This panel closes the underside of a hollow kalimba, where the player's fingers rest. It is glued to 8 mm walls that follow the box's outline: 210 mm long, 119.6 mm wide at the head, 149 mm at the foot, with 3 mm corner radii. The box holds 0.61 litres of air behind a 32 mm hole in its 6 mm top, which by itself resonates at about 340 Hz. While playing, the fingertips must be able to shift that by at least a tenth; they lie 140 mm from the head end and 35 mm either side of the centre line. The panel carries only hand pressure, in homes that go from damp to dry. We need 3,000 a year, and our boards are up to 170 mm wide.

The fingers can shift the air resonance if they open and close extra holes. I put one under each hand, 140 mm from the head and 70 mm apart. At 8 mm across, a fingertip covers one fully.

An opening counts by its area over its effective length. The top hole gives 804/33 = 24 mm, and each small one 50.3/11.8 = 4.3 mm. Opening both raises the resonance by √(32.6/24) = 1.16, from about 340 to 400 Hz.

The panel is 5 mm teak with the grain lengthwise, cut from a single board since 149 mm is within the stock width. The router drills it, cuts the outline and rounds the outer edge to 2 mm for the hands, all from the outer face, so it is never turned over. Oil finishes it.

The model, in FreeCAD:

```python
"""Back. Outer face up."""

import math

import FreeCAD as App
import Part
from FreeCAD import Vector

LENGTH = 210
FOOT_W = 149
TAPER = 4  # degrees a side
CORNER_R, EDGE_R = 3, 2
BACK_T = 5
VIBRATO_D, VIBRATO_X, VIBRATO_Y = 8, 35, -140  # finger holes in the back
VIBRATO_HOLES = [(-VIBRATO_X, VIBRATO_Y), (VIBRATO_X, VIBRATO_Y)]


def plate(thickness):
    """The box's outline as a board, rounded over along its upper edge."""
    foot = FOOT_W / 2
    head = foot - LENGTH * math.tan(math.radians(TAPER))
    corners = [(-foot, -LENGTH), (foot, -LENGTH), (head, 0), (-head, 0)]
    outline = Part.makePolygon([Vector(x, y, 0) for x, y in corners + corners[:1]])
    board = Part.Face(outline).extrude(Vector(0, 0, thickness))
    upright = [e for e in board.Edges if abs(e.CenterOfMass.z - thickness / 2) < 1e-4]
    board = board.makeFillet(CORNER_R, upright)
    upper = [e for e in board.Edges if abs(e.CenterOfMass.z - thickness) < 1e-4]
    return board.makeFillet(EDGE_R, upper)


holes = [
    Part.makeCylinder(VIBRATO_D / 2, BACK_T, Vector(x, y, 0)) for x, y in VIBRATO_HOLES
]
back = plate(BACK_T).cut(holes)

result = back
Part.show(result)
```
